Inside a vacuum valve, a flap turns on a hardened 5 mm pin. Your piece carries that pin on the seat flange. We build 60 a year.

All sizes are from the port axis and the seat face, z = 0.
- Pin: along x, at y = 28.5, z = 8.75.
- Flap: its lugs stand 28 mm apart, either side of your piece. Between them the flap's edge comes to 4.5 mm from the pin's axis, at every angle of its 89° swing. When open, it stands over the piece.
- Flange: a channel 1.5 mm deep from y = 24.47 to 41.03, and M4 threads at (±8.5, 36). The screws are 10 mm long, with heads 7 mm across and 4 mm high.
- Housing bore: 96 mm.

With the valve shut, the seat ring pushes the flap up with about 230 N on the port axis, and a roller holds it down with 219 N at x = 21.5, y = -1.5. The hinge takes the rest: about 11 N upward and a tilting moment of 4.7 N·m, which presses the pin down at your piece's +x end and up at the other. It runs without oil, in vacuum, is baked at 100 °C, and must keep the flap square to the port.

The tilting moment loads the pin hole far more than the 11 N does. If the pressure rises evenly from the middle to the ends, each half of the 27.7 mm hole takes about 250 N, with 6 × 4700 / (27.7² × 5) = 7.4 N/mm² at the ends. Bronze bears that at a hand's slow swing, so squareness and dry running decide. Phosphor bronze runs on a hardened pin without oil and holds no zinc to evaporate in vacuum. It is milled from bar.

The block is 16.5 mm deep, from y = 24.5 to 41, and fits the channel with 0.03 mm each side. The channel's walls keep it square, so the screws only hold it down. It is 27.7 mm wide, giving the lugs 0.15 mm each side.

The pin hole is 5.03 mm. Round it, the front top corner has a 4 mm radius about the pin, and the top lies 4 mm above it. The flap's edge therefore clears by 0.5 mm through the whole swing.

The open flap stands over the screws, so their heads are sunk in 7.5 mm counterbores. That leaves 4 mm of bronze under them and 6 mm of thread in the flange.

CAD program (CadQuery, mm):

```python
"""Hinge block. Stands in a channel of the seat flange, which keeps it square.

Here z = 0 is the channel's floor, 1.5 mm below the seat face.
"""

import cadquery as cq

RUN = 0.03
END_PLAY = 0.15
CLEAR = {1.6: 2.1, 3: 3.4, 4: 4.5, 6: 7}  # clearance hole for each screw size
HEAD_ROOM = {3: 6, 4: 7.5, 6: 10.8}
GRIP = 4  # metal under the heads of the vented screws
FLAP_T = 12
FLAP_GAP = 0.15
PAD_T = 2.6
HINGE_Y = 28.5
HINGE_D = 5
KNUCKLE_R = 4
FORK_W = 28
BLOCK_END, BLOCK_SUNK, HINGE_SCREWS = 41, 1.5, [(8.5, 36), (-8.5, 36)]
HINGE_H = FLAP_GAP + PAD_T + FLAP_T / 2
BLOCK_START = HINGE_Y - KNUCKLE_R
BLOCK_H = BLOCK_SUNK + HINGE_H + KNUCKLE_R

block = (
    cq.Workplane("YZ")
    .moveTo(BLOCK_START, 0)
    .rect(BLOCK_END - BLOCK_START, BLOCK_H, centered=False)
    .moveTo(HINGE_Y, BLOCK_H - KNUCKLE_R)
    .circle((HINGE_D + RUN) / 2)
    .extrude(FORK_W / 2 - END_PLAY, both=True)
    .edges("|X").edges(">Z").edges("<Y")
    .fillet(KNUCKLE_R)
    .copyWorkplane(cq.Workplane("XY", origin=(0, 0, BLOCK_H)))
    .pushPoints(HINGE_SCREWS)
    .cboreHole(CLEAR[4], HEAD_ROOM[4], BLOCK_H - GRIP)
)

result = block
```
